A plate on the bench carries two circuit boards, a catheter's guide post and three cable clips.

- Datum: front right corner, x to the right, y to the rear.
- Sensor board, 124 x 64 mm, centred at (-252, 42); screws on 111 x 55 mm.
- Control board, 100 x 64 mm, centred at (-380, 42); screws on 87 x 55 mm.
- Both stand on 4 mm spacers; their M3 screws reach 6.4 mm into the plate.
- Guide post: a tab 8 mm (x) by 16 mm (y), 8 mm long, centred at (-10, 16), to be cemented.
- Clips: M4 screws at (-406, -46), (-384, -46) and (-362, -46), reaching 8.6 mm down.
- Stick-on feet, 10 mm across and 3 high.
- No nuts underneath. Splashes of water.
- Two a year.

All of this is flat, so I cut it by laser from one acrylic sheet, then drill and tap it.

The thickness comes from the screws. With no nuts below, the M3 threads need their 6.4 mm in the plate, so I take 8 mm sheet. The clips' M4 screws come 0.6 mm through, and the 3 mm feet keep them off the bench.

The main strip is 450 by 84 mm: it holds both boards with a margin and reaches right to the guide post. The clips lie in front of the control board, so only there does the plate grow, by a lug 100 mm wide and 56 deep. A full-depth plate would take more bench for nothing.

The post's slot is 8.3 by 16.3 mm, 0.3 mm of play for cement, and the tab ends level with the underside. The outline's corners are rounded to 3 mm, the inner one too, where a sharp notch could start a crack.

The part in build123d (millimetres):

```python
"""Instrument plate."""

from build123d import *

THICK_SHEET = 8
SLOT_PLAY = 0.3
TAB = 8
PLATE_L, PLATE_W = 450, 84
LUG_L, LUG_W = 100, 56  # for the cable clips
CLIP_SCREW_X = 11
CLIP_X, CLIP_Y, CLIP_PITCH = -417, 10 - LUG_W, 22
BOARD_W = 64
HOLE_IN = 4.5
SENSOR_BOARD_L, SENSOR_BOARD_X = 124, -252
CONTROL_BOARD_L, CONTROL_BOARD_X = 100, -380
OUTPUTS = {"stop": (-29, -25), "upstream valve": (-15, -25), "downstream valve": (-1, -25)}  # on the control board
POST_X = -10
POST_W = 24


def board_holes(long):
    return [(sx * (long / 2 - HOLE_IN - 2), sy * (BOARD_W / 2 - HOLE_IN)) for sx in (-1, 1) for sy in (-1, 1)]


PLATE_HOLES = [(x + dx, PLATE_W / 2 + dy) for x, long in ((SENSOR_BOARD_X, SENSOR_BOARD_L), (CONTROL_BOARD_X, CONTROL_BOARD_L)) for dx, dy in board_holes(long)]
CLIPS = {name: (CLIP_X + k * CLIP_PITCH, CLIP_Y) for k, name in enumerate(OUTPUTS)}
CLIP_HOLES = [(x + CLIP_SCREW_X, y) for x, y in CLIPS.values()]
POST_Y = POST_W / 2 + 4

with BuildPart() as part:
    with BuildSketch() as plate:
        Rectangle(PLATE_L, PLATE_W, align=(Align.MAX, Align.MIN))
        with Locations((-PLATE_L, 0)):
            Rectangle(LUG_L, LUG_W, align=(Align.MIN, Align.MAX))
        fillet(plate.vertices(), 3)
        with Locations((POST_X, POST_Y)):
            Rectangle(THICK_SHEET + SLOT_PLAY, 2 * TAB + SLOT_PLAY, mode=Mode.SUBTRACT)
        for holes, d in ((PLATE_HOLES, 3), (CLIP_HOLES, 4)):
            with Locations(*holes):
                Circle(d / 2, mode=Mode.SUBTRACT)
    extrude(amount=-THICK_SHEET)

result = part.part
```
